This top half of a hotplate stirrer's body, 15,000 a year, carries plate, motor and controls and sheds spills. With x from centre, y rearward, z from the bench, the lower half meets its edge, 158 wide, y −129 to 136, climbing from z 12 to 51 at y 42, then level; M4 screws enter at (±58, −115, 17) and (±52, 108, 44), and M4 earth screws at (30, 90, 46) and (0, −30, 49). Round an axis at y 50.5, three 12 mm grommets at radius 54 (90°, 210°, 330°) need a 3 mm deck at z 59.5 and bear 250 N; a 58 mm rotor turns through the deck under a cap of 67.1 mm bore, its bracket on M3 screws 72 × 36 apart at z 50.5. A 36 × 16 lead grommet sits 46 ahead. The 25° panel takes encoders at x −20 and 42, y −110, and a 104 × 20 window at (11, −79); the panel's board hangs on M3 screws at (−50, −63, 47) and (59, −59, 48); the left wall passes a limit screw at y −79, z 30, in an 8 mm hole; an M10 rod stands at (66, 123).

So many bosses, rims and seats on one shell, at 15,000 a year, point to die casting in aluminium A380, which also spreads the plate's heat. Most walls are 2.4 mm and the deck 3 mm, as the grommets need. Sides draft by 1.5°; the nose leans outward by 22°, which the core side of the die forms.

Spills decide the top. The openings for rotor and leads get rims 4 mm high, so water on the deck runs past them, and the cap fits over the round one. A ridge about 5 to 6 mm above the deck separates plate and panel. The rod thread is blind and 13 mm deep, 8.7 turns, in a boss raised 2.2 mm and tied to the wall.

The panel is a cylinder of 350 mm radius, so a flat-cut window can bend onto it. Shallow recesses take the window and what is stuck round it. The M4 bosses are cored for the drill, and ribs tie four of the bosses to the side walls.

CAD program (CadQuery, mm):

```python
"""Upper housing."""

from math import cos, radians, sin, sqrt, tan
import cadquery as cq

HALF_W, NOSE_Y, REAR_Y, DECK_Z, CORNER_R = 79, -129, 136, 59.5, 5
WALL, DECK_T, DRAFT, NOSE_LEAN, EDGE_R = 2.4, 3, 1.5, 22, 2
SEAM_NOSE_Z = 12
SEAM_Z = 51
KINK_Y = 42
PANEL_R, PANEL_CENTRE, TILT = 350, (38.5, -279), 25
RAMP_FOOT, RAMP_TOP, RAMP_RISE = (-20, 12), (-31, -25), 6.5  # y in the middle and at the sides
ROD_AT, ROD_M, ROD_PITCH, ROD_BOSS_H = (66, 123), 10, 1.5, 2.2  # M10 foot of a 12 mm support rod
ROD_THREAD, ROD_FLOOR_Z = 13, 42  # blind
CASE_SCREWS = [(x * side, y, z) for x, y, z in ((58, -115, 17), (52, 108, 44)) for side in (-1, 1)]
TOP_EARTHS = [(30, 90, 46), (0, -30, 49)]
PITCH = {3: 0.5, 4: 0.7, ROD_M: ROD_PITCH}
LIMIT_HOLE = 8
PANEL_X, KNOB_PITCH, KNOB_S = 11, 62, -1
OVERLAY_W, OVERLAY_S, OVERLAY_DIP, FILM = 148, (-26, 62), 7.5, 0.5
WINDOW, WINDOW_S, WINDOW_LAP, WINDOW_T = (100, 16), 33, 2, 0.75
COLLAR_D = 35
ENCODER_H = 6.5
BUSH_HOLE = 7.5
COLLAR_SEAT = -1
PCB = 1.6
PANEL_PCB_H = -12
PANEL_SCREWS = [(-50, 46), (59, 50)]
POT_X = -60
POT_S = 24
POT_AXIS = 6.5
PLATE_Y = 50.5
PLATE_Z = 86
LEG_R = 54
LEG_ANGLES = (90, 210, 330)
MOUNT_HOLE = 12
WELL_D = 62
RIM_H = 4
LEAD_Y = -46
LEAD_SLOT = (36, 16)
MOTOR_Z = 49
BRACKET_T = 1.5
BRACKET_HOLES = (72, 36)
KNOBS = [(PANEL_X + side * KNOB_PITCH / 2, KNOB_S) for side in (-1, 1)]
LEGS = [(LEG_R * cos(radians(a)), LEG_R * sin(radians(a))) for a in LEG_ANGLES]
PANEL = cq.Plane(
    origin=(0, PANEL_CENTRE[0] - PANEL_R * sin(radians(TILT)), PANEL_CENTRE[1] + PANEL_R * cos(radians(TILT))),
    xDir=(1, 0, 0),
    normal=(0, -sin(radians(TILT)), cos(radians(TILT))),
)
POT_AT = PANEL.toWorldCoords((POT_X, POT_S, PANEL_PCB_H - PCB - POT_AXIS))
DOWN = (0, 0, -1)
ROD_SOCKET = (cq.Plane(origin=(*ROD_AT, DECK_Z + ROD_BOSS_H), normal=DOWN), ROD_M, ROD_THREAD)


def grid(pitch, x=0, y=0):
    return [(x + i * pitch[0] / 2, y + j * pitch[1] / 2) for i in (-1, 1) for j in (-1, 1)]


def half_width(z):
    return HALF_W - (z - SEAM_NOSE_Z) * tan(radians(DRAFT))


def seam_z(y):
    return min(SEAM_Z, SEAM_NOSE_Z + (SEAM_Z - SEAM_NOSE_Z) * (y - NOSE_Y) / (KINK_Y - NOSE_Y))


def under_seam():
    """All that lies below the upper housing's edge."""
    return (
        cq.Workplane("YZ", origin=(-150, 0, 0))
        .polyline([(-200, -60), (200, -60)] + [(y, seam_z(y)) for y in (200, KINK_Y, -200)])
        .close()
        .extrude(300)
    )


def taper(d, h, draft=DRAFT):
    """A boss or pin, d across at z = 0, that widens toward z = h."""
    return (
        cq.Workplane("XZ")
        .polyline([(0, 0), (d / 2, 0), (d / 2 + h * tan(radians(draft)), h), (0, h)])
        .close()
        .revolve(360, (0, 0, 0), (0, 1, 0))
    )


def tapped(m, depth):
    """A blind thread from z = 0 upward, with its tap drill's run-out."""
    core, end = (m - PITCH[m]) / 2, depth + 1.5 * PITCH[m]
    return (
        cq.Workplane("XZ")
        .polyline([(0, 0), (m / 2, 0), (m / 2, depth), (core, depth), (core, end), (0, end + 0.6 * core)])
        .close()
        .revolve(360, (0, 0, 0), (0, 1, 0))
    )


def lead_slot(z, grow=0):
    return (
        cq.Workplane(origin=(0, PLATE_Y + LEAD_Y, z))
        .slot2D(LEAD_SLOT[0] + 2 * grow, LEAD_SLOT[1] + 2 * grow)
    )


def overlay_outline(grow=0):
    x, low, high = OVERLAY_W / 2 + grow, OVERLAY_S[0] - grow, OVERLAY_S[1] + grow
    return (
        cq.Workplane(origin=(0, 0, -20))
        .moveTo(-x, high)
        .lineTo(-x, low)
        .lineTo(x, low)
        .lineTo(x, high)
        .threePointArc((0, high - OVERLAY_DIP), (-x, high))
        .close()
        .extrude(40)
        .edges("|Z")
        .fillet(2.5 + grow)
    )


def window_outline(grow=0):
    return (
        cq.Workplane(origin=(PANEL_X, WINDOW_S, -20))
        .rect(WINDOW[0] + 2 * grow, WINDOW[1] + 2 * grow)
        .extrude(40)
        .edges("|Z")
        .fillet(0.6)
    )


def recess(outline, depth):
    """The air in a recess of the curved panel, whose sides leave the die along z."""
    core = (
        cq.Workplane("YZ", origin=(-HALF_W, 0, 0))
        .moveTo(0, -PANEL_R)
        .circle(PANEL_R - depth)
        .extrude(2 * HALF_W)
    )
    floor = outline.intersect(core).faces(">Z").val().moved(cq.Location(PANEL))
    return cq.Solid.extrudeLinear(floor, cq.Vector(0, 0, 3))


def ramp(drop):
    """The air over the deck, and over the dished ramp that rises to the ridge."""
    sections = []
    for z, (middle, side) in ((DECK_Z, RAMP_FOOT), (DECK_Z + RAMP_RISE, RAMP_TOP)):
        y, x = middle + 1.2 * (side - middle), HALF_W + 6
        section = (
            cq.Workplane(origin=(0, 0, z - drop))
            .moveTo(-x, y)
            .threePointArc((0, middle), (x, y))
            .lineTo(x, REAR_Y + 10)
            .lineTo(-x, REAR_Y + 10)
            .close()
        )
        sections.append(section.val())
    slope = cq.Solid.makeLoft(sections, True)
    return section.extrude(25).union(slope)


def wedge(inside=False):
    """The upper housing's outer form or the room in it, both running on below the seam."""
    wall, lean = (WALL, -DRAFT) if inside else (0, NOSE_LEAN)
    rear = lambda z: REAR_Y - wall - (z - SEAM_Z) * tan(radians(DRAFT))
    nose = lambda z: NOSE_Y + wall - (z - SEAM_NOSE_Z) * tan(radians(lean))
    start, width = (-HALF_W - 2, 0, 0), 2 * (HALF_W + 2)

    front = (
        cq.Workplane("YZ", origin=start)
        .polyline([(nose(0), 0), (rear(0), 0), (rear(PLATE_Z), PLATE_Z), (nose(PLATE_Z), PLATE_Z)])
        .close()
        .extrude(width)
    )
    panel = cq.Workplane("YZ", origin=start).moveTo(*PANEL_CENTRE).circle(PANEL_R - wall).extrude(width)
    back = (
        cq.Workplane("YZ", origin=start)
        .polyline([(KINK_Y, 0), (rear(0), 0), (rear(PLATE_Z), PLATE_Z), (KINK_Y, PLATE_Z)])
        .close()
        .extrude(width)
    )
    body = front.intersect(panel).union(back).cut(ramp(DECK_T if inside else 0))
    if not inside:
        body = (
            body.edges()
            .filter(lambda e: e.BoundingBox().xlen > HALF_W and RAMP_TOP[0] - 2 < e.Center().y < RAMP_FOOT[1])
            .fillet(5)
        )

    flanks = (
        cq.Workplane("XZ", origin=(0, 2 * REAR_Y, 0))
        .polyline([(side * (half_width(z) - wall), z) for side, z in ((-1, 0), (1, 0), (1, PLATE_Z), (-1, PLATE_Z))])
        .close()
        .extrude(4 * REAR_Y)
    )
    body = (
        body.intersect(flanks)
        .edges()
        .filter(lambda e: e.BoundingBox().zmin < 1 < e.BoundingBox().zmax)
        .fillet(CORNER_R - wall)
    )
    return (
        body.faces()
        .filter(lambda f: f.BoundingBox().zmin < 1)
        .edges()
        .filter(lambda e: e.BoundingBox().zmin > 1)
        .fillet(1 if inside else EDGE_R)
    )


def upper_threads():
    """Mouth, metric size and depth of the blind threads."""
    return (
        [(cq.Plane(origin=at), 4, 8) for at in CASE_SCREWS + TOP_EARTHS]
        + [(cq.Plane(origin=(x, y, MOTOR_Z + BRACKET_T)), 3, 5.5) for x, y in grid(BRACKET_HOLES, y=PLATE_Y)]
        + [
            (cq.Plane(origin=PANEL.toWorldCoords((x, s, PANEL_PCB_H)), normal=PANEL.zDir), 3, 5.2)
            for x, s in PANEL_SCREWS
        ]
    )


def sloped_boss(x, s, h, d):
    """A boss that leaves the die along z and ends parallel to the panel, h from its face."""
    end = cq.Plane(origin=PANEL.toWorldCoords((x, s, h)), xDir=(1, 0, 0), normal=PANEL.zDir)
    return (
        cq.Workplane(origin=end.origin - cq.Vector(0, 1.5, d / 2))
        .slot2D(3 + d, d, 90)
        .extrude(20, taper=-DRAFT)
        .intersect(cq.Workplane(end).rect(60, 60).extrude(60))
    )


def upper_room():
    """The air in and under the casting, round its bosses and ribs."""
    room = wedge(inside=True).union(under_seam())
    for mouth, m, depth in upper_threads()[:-len(PANEL_SCREWS)]:
        room = room.cut(taper(2 * m + 0.2, 25).translate(mouth.origin))
        if m == 4:
            room = room.union(taper(3.1, depth, -2).translate(mouth.origin))  # cored lead for the drill
    for x, s in PANEL_SCREWS:
        room = room.cut(sloped_boss(x, s, PANEL_PCB_H, 6))
    for x, s in KNOBS:
        room = room.cut(sloped_boss(x, s, PANEL_PCB_H + ENCODER_H, 11))

    # the rod's boss narrows with the lower half's wall
    r = ROD_M / 2 + 3
    rod_boss = (
        cq.Workplane("XZ", origin=(*ROD_AT, 0))
        .polyline([(0, ROD_FLOOR_Z), (r - 2.5, ROD_FLOOR_Z), (r, SEAM_Z + 1), (r + 0.2, DECK_Z), (0, DECK_Z)])
        .close()
        .revolve(360, (0, 0, 0), (0, 1, 0))
    )
    # ties it to the wall
    tie = cq.Workplane(origin=(ROD_AT[0] + r, ROD_AT[1], SEAM_Z + 1.5)).rect(5, 8).extrude(8, taper=-2)
    room = room.cut(rod_boss).cut(tie)

    # ribs from the bosses to the walls
    for y, length in ((PLATE_Y + BRACKET_HOLES[1] / 2, 42), (CASE_SCREWS[-1][1], 26)):
        ribs = (
            cq.Workplane(origin=(0, y, SEAM_Z + 2.5))
            .rarray(2 * (HALF_W - 1) - length, 1, 2, 1)
            .rect(length, 1.8)
            .extrude(8, taper=-2)
        )
        room = room.cut(ribs)
    return room


def upper_casting():
    casting = wedge()
    for outline, depth in ((overlay_outline(0.4), FILM), (window_outline(WINDOW_LAP + 0.3), FILM + WINDOW_T)):
        casting = casting.cut(recess(outline, depth))
    casting = casting.cut(
        cq.Workplane(PANEL).workplane(offset=COLLAR_SEAT).pushPoints(KNOBS).circle(COLLAR_D / 2 + 0.2).extrude(2)
    )

    # rims for the lead grommet and the rotor cap
    rim_x, rim_y = LEAD_SLOT[0] / 2 + WALL + 1, LEAD_SLOT[1] / 2 + WALL + 1
    casting = (
        casting.union(lead_slot(DECK_Z, WALL).extrude(RIM_H, taper=3))
        .edges(
            cq.selectors.BoxSelector(
                (-rim_x, PLATE_Y + LEAD_Y - rim_y, DECK_Z - 0.1),
                (rim_x, PLATE_Y + LEAD_Y + rim_y, DECK_Z + 0.1),
                boundingbox=True,
            )
        )
        .fillet(0.6)
        .union(taper(WELL_D + 2 * WALL, RIM_H, -3).translate((0, PLATE_Y, DECK_Z)))
    )

    r, flare = ROD_M / 2 + 2, ROD_BOSS_H
    dip = flare * (1.5 - sqrt(1.75)) / sqrt(2)  # of an arc of radius 1.5 * flare
    rod_boss = (
        cq.Workplane("XZ", origin=(*ROD_AT, DECK_Z))
        .moveTo(r + flare, 0)
        .lineTo(r + flare, -1)
        .lineTo(0, -1)
        .lineTo(0, flare)
        .lineTo(r, flare)
        .threePointArc((r + flare / 2 - dip, flare / 2 - dip), (r + flare, 0))
        .close()
        .revolve(360, (0, 0, 0), (0, 1, 0))
    )
    casting = casting.union(rod_boss).cut(upper_room())

    window = (
        cq.Workplane(origin=PANEL.toWorldCoords((PANEL_X, WINDOW_S, -3)) - cq.Vector(0, 0, 6))
        .placeSketch(cq.Sketch().rect(WINDOW[0] - 1, WINDOW[1] - 2).vertices().fillet(1))
        .extrude(12, taper=-2)
    )
    well = (
        cq.Workplane(origin=(0, PLATE_Y, DECK_Z - 2 * WALL))
        .circle(WELL_D / 2 - 0.2)
        .extrude(RIM_H + 2 * WALL, taper=-2)
    )
    lead = lead_slot(DECK_Z - 2 * WALL, -0.2).extrude(RIM_H + 2 * WALL, taper=-2)
    # cored lead for the drill
    rod_core = taper(ROD_M - 2.8, ROD_THREAD + 3, 2).translate((*ROD_AT, DECK_Z + ROD_BOSS_H - ROD_THREAD - 2))
    return casting.cut(window).cut(well).cut(lead).cut(rod_core)


housing = upper_casting()
for mouth, m, depth in upper_threads() + [ROD_SOCKET]:
    housing = housing.cut(tapped(m, depth).val().moved(cq.Location(mouth)))
housing = housing.cut(
    cq.Workplane(origin=(0, PLATE_Y, DECK_Z)).pushPoints(LEGS).circle(MOUNT_HOLE / 2).extrude(-(DECK_T + 0.5))
)
housing = housing.cut(
    cq.Workplane(PANEL).workplane(offset=-8).pushPoints(KNOBS).circle(BUSH_HOLE / 2).extrude(16)
)
# for the limit screw
housing = housing.cut(
    cq.Workplane("YZ", origin=(-HALF_W - 5, POT_AT.y, POT_AT.z)).circle(LIMIT_HOLE / 2).extrude(10)
)

result = housing
```
